A compass's round capsule turns on a clear plate, and this fixed ring holds it down and centres it without play. With the plate's face and the dial's axis as datum, a spigot on the plate is 49 mm across and 0.5 mm high; the capsule's flange is 48.4 mm across, with a 45 degree cone from 24.2 mm radius at 1.4 mm height to 23.3 mm at 2.3 mm, and a spring pushes it up with about 2.7 N; above it turns a 45.3 mm grip whose flutes, from 6 mm up, must stay free for fingers. Four 1.4 mm thread-forming screws come through the plate on a 53 mm circle, a quarter turn apart with two on the plate's lengthwise centre line, along which the dial is read, and reach 3.9 mm above it, the hinge's roots leave a circle of 57.2 mm, and the yearly need is 100,000 rings that also show the reading position from above.

The cone does the centring, so I give the ring a matching 45 degree seat and let its flat foot sit hard on the plate. The seat's moulded depth then sets how far the spring is squeezed, however tight the screws are.

Black ABS suits thread-forming screws and moulds in a straight pull: one half forms the recess, the seat and the pilot holes, the other the bore. The recess is 49.2 mm, 0.1 mm a side over the spigot. The 46 mm bore leaves the grip 0.35 mm all round.

At 57 mm outside, the ring keeps 1.35 mm of plastic or more on each side of the 1.1 mm pilot holes, as far as the screws reach. The holes are 4.4 mm deep, beyond the screws' ends, and stay blind under the 5.3 mm high top. The top edge is chamfered by 1 mm, and two engraved lines mark the reading axis.

The part in OpenSCAD (millimetres):

```openscad
// Retaining ring.

$fn = 96;
eps = 0.01;

draft = 1;
tick_w = 0.25;
tick_deep = 0.2;
ring_d = 57;
ring_h = 5.3;
ring_bore = 46;
ring_recess = 49.2;
ring_chamfer = 1;
screw_circle = 53;
screws = 4;
flange_d = 48.4;
flange_top = 2.3;
seat = 0.9;  // the spring presses the flange's 45 degree seat into the ring's, which centres it
seat_rz = flange_d / 2 - seat + flange_top;  // r + z all along the seat
pilot_d = 1.1;
pilot_deep = 4.4;

function lean(height) = height * tan(draft);

r = ring_d / 2;
recess = ring_recess / 2;
bore = ring_bore / 2;
step = flange_top - seat + 0.1;

module ring() {
    rotate_extrude($fn = 192)
        polygon([
            [recess, 0],
            [r, 0],
            [r - lean(ring_h), ring_h - ring_chamfer],
            [r - ring_chamfer, ring_h],
            [bore + lean(ring_h), ring_h],
            [bore, seat_rz - bore],
            [seat_rz - step, step],
            [recess - lean(step), step]
        ]);
}

module pilots() {
    for (i = [0 : screws - 1])
        rotate(i * 360 / screws)
            translate([screw_circle / 2, 0, -eps])
                cylinder(d = pilot_d, h = pilot_deep + eps);
}

// index lines
module ticks() {
    for (y = [bore + 1, -bore - 1])
        translate([-tick_w, y - 3 / 2, ring_h - tick_deep])
            cube([2 * tick_w, 3, tick_deep + eps]);
}

difference() {
    ring();
    pilots();
    ticks();
}
```
